Inside a two-blade rotor head, one shaft ties the blades' holders together so that their pulls cancel. Measure from its middle; both ends are alike.

- Pull: 3.3 kN each way at 1,500 rpm, from blade and holder.
- From 13 to 22 mm it floats in the hub on three rubber rings of 10 mm bore.
- Ball bearings of 10 mm bore sit at 23.5 to 28.5 mm and 42 to 47 mm.
- A thrust bearing of 10 mm bore fills 49 to 58 mm. A 19 mm end plate, 3 mm thick, must be held against its outer face and carry the whole pull.
- All bearings slide on from the ends by hand.
- Nothing may reach beyond 68 mm, where the blade's slot begins.
- Yearly need: 40.

Every neighbour has a 10 mm bore and goes on from an end, so the shaft is plain, with no shoulder. It is hardened shaft steel, ground without centres to one diameter. The bearings then slide on by hand and the surface resists fretting under the small pitch movements.

It is 116 mm long, so each end is flush with its thrust bearing and the end plate seats squarely. An M6 thread, 12 mm deep, in each end takes a screw that holds the plate. The pull puts 3,300 / 20.1 = 164 MPa in that screw, well within a high-strength grade. Round the thread the shaft keeps 50 mm² of steel, at 66 MPa. With its head outside the plate the screw ends at 67 mm, just inside the limit. Chamfers of 0.5 mm lead the rubber rings and bearings on.

The part in build123d (millimetres):

```python
"""Spindle."""

from build123d import *

UP = Vector(0, 0, 1)
SIDES = (-1, 1)
CUT = Mode.SUBTRACT
PITCH = {2: 0.4, 2.5: 0.45, 3: 0.5, 4: 0.7, 5: 0.8, 6: 1, 8: 1.25}
LEAD = 0.3  # chamfer where no other is given; this shaft's ends take 0.5
SPINDLE_D = 10
SPINDLE_HALF = 58


def eased(*corners, lead=LEAD, sharp=None):
    """A turned profile of (radius, z), counter-clockwise, with a chamfer on each square outer corner but the sharp one."""
    profile = []
    for before, corner, after in zip(corners[-1:] + corners[:-1], corners, corners[1:] + corners[:1]):
        back, ahead = Vector(before) - Vector(corner), Vector(after) - Vector(corner)
        square = abs(back.dot(ahead)) < 1e-6 and back.cross(ahead).Z < 0
        if square and corner != sharp and corner[0] > 0 and min(back.length, ahead.length) > 2 * lead + 0.19:
            profile += [tuple(Vector(corner) + way.normalized() * lead)[:2] for way in (back, ahead)]
        else:
            profile.append(corner)
    return profile


def ring(bore, outside, z0, z1, lead=LEAD):
    return eased((bore / 2, z0), (outside / 2, z0), (outside / 2, z1), (bore / 2, z1), lead=lead)


def turn(profile, at=(0, 0, 0), along=UP, mode=Mode.ADD):
    """Revolves a profile of (radius, z) about an axis."""
    frame = Plane(at, z_dir=along)
    with BuildSketch(Plane(at, x_dir=frame.x_dir, z_dir=-frame.y_dir)) as section:
        Polygon(*profile, align=None)
    revolve(section.sketch, Axis(at, along), mode=mode)


def peg(at, along, d, length, mode=Mode.ADD):
    add(Solid.make_cylinder(d / 2, length, Plane(at, z_dir=along)), mode=mode)


def drill(at, along, d, depth):
    peg(at, along, d, depth, CUT)


def tap(at, along, d, depth):
    """A blind thread; its core hole runs three pitches further."""
    drill(at, along, d, depth)
    drill(at, along, d - PITCH[d], depth + 3 * PITCH[d])


with BuildPart() as spindle:
    turn(ring(0, SPINDLE_D, -SPINDLE_HALF, SPINDLE_HALF, 0.5))
    for end in SIDES:
        tap((0, 0, end * SPINDLE_HALF), (0, 0, -end), 6, 12)

result = spindle.part
```
